The part stands a small inverted microscope on a metal plate; the datum is the optical axis at the plate's top. M6 threads lie at x = ±37.5, y = 2 mm, and a 3 mm pin stands 3 proud at y = 6. A 24 mm square camera board rests 9.7 mm up, with M2 screws on a 20 mm square that come from below and clamp board and tube together; its USB socket hangs 3.2 mm under the board at the front, and the plug there is 12 wide and reaches down to 4.9 mm. Users may shift the microscope forward by about 3 mm but never back, because a moving table passes 1.6 mm behind the objective. The load is about 0.2 kg, and three are needed a year.

Small load, odd shape and three a year: I print it in PETG on its sole.

The sole is 89 x 40 mm and 3.6 thick, with a slot 16 mm long for each M6 screw. The slots alone would let the microscope slide back into the table's path. So the sole has a groove whose end rests against the pin, and the foot can only go forward, by 3 mm until the screws meet the slots' ends.

A 34 mm square pedestal rises to 6.4 mm, blended into the sole by a 2.5 mm radius. Four 5 mm posts carry the board at 9.7 and leave air under its parts. A channel 13 wide, with its floor at 4.0, lets the USB plug in from the front with 0.9 mm under it.

The M2 heads sink 4.8 mm into the underside, so the sole stands flat.

The model, in build123d:

```python
"""Camera foot."""

import math
from build123d import *

CLEAR = {2: 2.4, 2.5: 2.9, 3: 3.4, 4: 4.5, 5: 5.5, 6: 6.6}
COUNTERBORE = {2: 4.4, 2.5: 5, 3: 6, 4: 7.6, 6: 11}
PITCH = 25
DOWEL_D = 3
DOWEL_ROOM = 3.6
FOOT_PIN_Y, FOOT_GROOVE = 6, (6.6, 3.6)  # a pin in the breadboard, at the end of a groove in the sole, lets the foot slide forward only
FOOT_SIZE, FOOT_T, FOOT_R, FOOT_SLOT, PEDESTAL, PEDESTAL_H, PEDESTAL_BLEND = (89, 40), 3.6, 8, 16, 34, 6.4, 2.5
CAMERA_HOLES = 20
CAMERA_Z = 9.7
CAMERA_SINK = 4.8
CAMERA_CORNERS = [(x * CAMERA_HOLES / 2, y * CAMERA_HOLES / 2) for x in (-1, 1) for y in (-1, 1)]
CUT = Mode.SUBTRACT


def span(size, middle=0):
    return middle - size / 2, middle + size / 2


def pad(x, y, z, r=0, mode=Mode.ADD):
    """A pad or pocket between the given limits, its upright corners rounded by r."""
    with BuildSketch(Plane.XY.offset(z[0])) as outline:
        with Locations((sum(x) / 2, sum(y) / 2)):
            RectangleRounded(x[1] - x[0], abs(y[1] - y[0]), r) if r else Rectangle(x[1] - x[0], abs(y[1] - y[0]))
    extrude(outline.sketch, z[1] - z[0], mode=mode)


def rounds(plane, spots, d, length, mode=Mode.ADD):
    """Round bosses on a plane, or holes with mode CUT; a negative length runs against the plane's normal."""
    with BuildSketch(plane) as circles:
        with Locations(*spots):
            Circle(d / 2)
    extrude(circles.sketch, length, dir=plane.z_dir, mode=mode)


def holes(plane, spots, d, depth):
    rounds(plane, spots, d, depth, CUT)


def counterbored(plane, spots, size, sink, depth):
    holes(plane, spots, CLEAR[size], depth)
    holes(plane, spots, COUNTERBORE[size], math.copysign(sink, depth))


def slots(plane, spots, length, width, depth, turn=0):
    with BuildSketch(plane) as outline:
        with Locations(*spots):
            SlotOverall(length, width, rotation=turn)
    extrude(outline.sketch, depth, dir=plane.z_dir, mode=CUT)


with BuildPart() as part:
    with BuildSketch():
        RectangleRounded(*FOOT_SIZE, FOOT_R)
        with GridLocations(3 * PITCH, 0, 2, 1):
            SlotOverall(FOOT_SLOT, CLEAR[6], rotation=90, mode=CUT)
    extrude(amount=FOOT_T)
    pad(span(PEDESTAL), span(PEDESTAL), (FOOT_T, PEDESTAL_H), 1)
    fillet(part.edges(Select.LAST).group_by(Axis.Z)[0], PEDESTAL_BLEND)
    rounds(Plane.XY.offset(PEDESTAL_H), CAMERA_CORNERS, 5, CAMERA_Z - PEDESTAL_H)
    pad(span(13), (-FOOT_SIZE[1] / 2, 0), (FOOT_T + 0.4, PEDESTAL_H), mode=CUT)
    counterbored(Plane.XY, CAMERA_CORNERS, 2, CAMERA_SINK, CAMERA_Z)
    slots(Plane.XY, [(0, FOOT_PIN_Y + (FOOT_GROOVE[0] - DOWEL_D) / 2)], *FOOT_GROOVE, DOWEL_ROOM, 90)

result = part.part
```
